- Left side member of a moving driving-simulator frame, carried by a lifting post near each end.
- Datum: front end, underside, outer face.
- End crossbars, 40 wide and 80 high, butt on the inner face, centred 20 and 1,140 mm from the front. Each has two M8 threads, 20 and 60 mm up.
- A middle crossbar, 80 wide and 40 high, has M8 threads at 656 and 696 mm, 60 mm up.
- Post brackets on the outer face share the end crossbars' screws. Each has one more M8 screw, at 100 and 1,060 mm, 20 mm up.
- A wheel upright stands on top at 365 mm, held by a plate on the outer face with four M8 screws, at 345 and 385 mm, 20 and 60 mm up. The upright with its plate, and the pedal deck on the inner face, must slide lengthwise. So must the cable clips on the underside.
- Load: 1 kN down at the middle crossbar, between posts at 60 and 1,100 mm.
- Indoors; 300 a year.

Sliding neighbours on three faces call for slots, so the rail is a 1,160 mm length of 40 x 80 slot profile in 6063-T6, sawn, drilled and anodised black. It stands on edge, which puts two slots on each side face at the heights of the crossbars' threads.

The load gives 1 kN x 616 x 424 / 1,040 = 251 N m. The profile's corners and end lips alone have a section modulus above 7 cm³, so the stress stays under 36 MPa.

The end crossbars' screws come through the brackets, so those four holes are plain, 9 mm. The middle crossbar's two screws have no bracket over them. Their heads go into counterbores 14 mm wide and 15 mm deep, past the slot's 12.2 mm floor. There they bear on solid metal and not on the slot's lips, and the outer face stays clear.

The part in CadQuery (millimetres):

```python
"""Left rail, along z from its front end; x points up and y to the outer face, both from the middle of the section."""

import cadquery as cq

CLEAR = {8: 9}
CELL = 40
SINK_D, SINK_DEPTH = 14, 15  # counterbore for an M8 cap screw
FRAME_L = 1160
END_X = (FRAME_L - CELL) / 2  # the end crossbars
SLOTS = (-CELL / 2, CELL / 2)  # the two slots of a broad face
SEAT_BAR_X = 96

half = [(4.1, 0), (4.1, 4.5), (6.9, 4.5), (6.9, 2), (10.25, 2), (10.25, 7.75), (5.8, 12.2)]
wall, core, corner, void = 2, 6.8, 3, 6
(floor, depth), chamber = half[-1], half[-2][0]


def slot_shape(half):
    """A groove that opens at y = 0 and reaches toward -y, from half its outline."""
    side = [(half[0][0], 1)] + [(a, -d) for a, d in half[1:]]
    points = side + [(-a, y) for a, y in side[::-1]]
    return cq.Workplane("XY").polyline(points).close().extrude(FRAME_L)


def profile():
    """A slot profile along z, two cells long in x and one cell high."""
    bar = cq.Workplane("XY").rect(2 * CELL, CELL).extrude(FRAME_L).edges("|Z").fillet(corner)

    slot = slot_shape(half)
    places = [(x, s * CELL / 2, 90 - 90 * s) for x in SLOTS for s in (1, -1)]
    places += [(s * CELL, 0, -90 * s) for s in (1, -1)]
    for x, y, angle in places:
        bar = bar.cut(slot.rotate((0, 0, 0), (0, 0, 1), angle).translate((x, y, 0)))

    bores = cq.Workplane("XY").pushPoints([(x, 0) for x in SLOTS]).circle(core / 2).extrude(FRAME_L)

    between = [(CELL / 2 - chamber - wall, CELL / 2 - wall), (CELL / 2 - chamber - wall, chamber), (depth, floor)]
    between += [(x, -y) for x, y in between[::-1]]
    between += [(-x, y) for x, y in between[::-1]]
    hollow = cq.Workplane("XY").polyline(between).close().extrude(FRAME_L)

    voids = (
        cq.Workplane("XY")
        .rarray(2 * CELL - 2 * wall - void, CELL - 2 * wall - void, 2, 2)
        .rect(void, void)
        .extrude(FRAME_L)
        .edges("|Z")
        .fillet(1)
    )
    return bar.cut(bores).cut(hollow).cut(voids)


# Counterbored and plain holes for M8 at (z, x), from the outer face
sunk = [(FRAME_L / 2 + SEAT_BAR_X + x, CELL / 2) for x in SLOTS]
through = [(FRAME_L / 2 + s * END_X, x) for s in (-1, 1) for x in SLOTS]

outer_face = cq.Workplane("ZX", origin=(0, CELL / 2, 0))

result = (
    profile()
    .copyWorkplane(outer_face)
    .pushPoints(sunk)
    .cboreHole(CLEAR[8], SINK_D, SINK_DEPTH)
    .copyWorkplane(outer_face)
    .pushPoints(through)
    .hole(CLEAR[8])
)
```
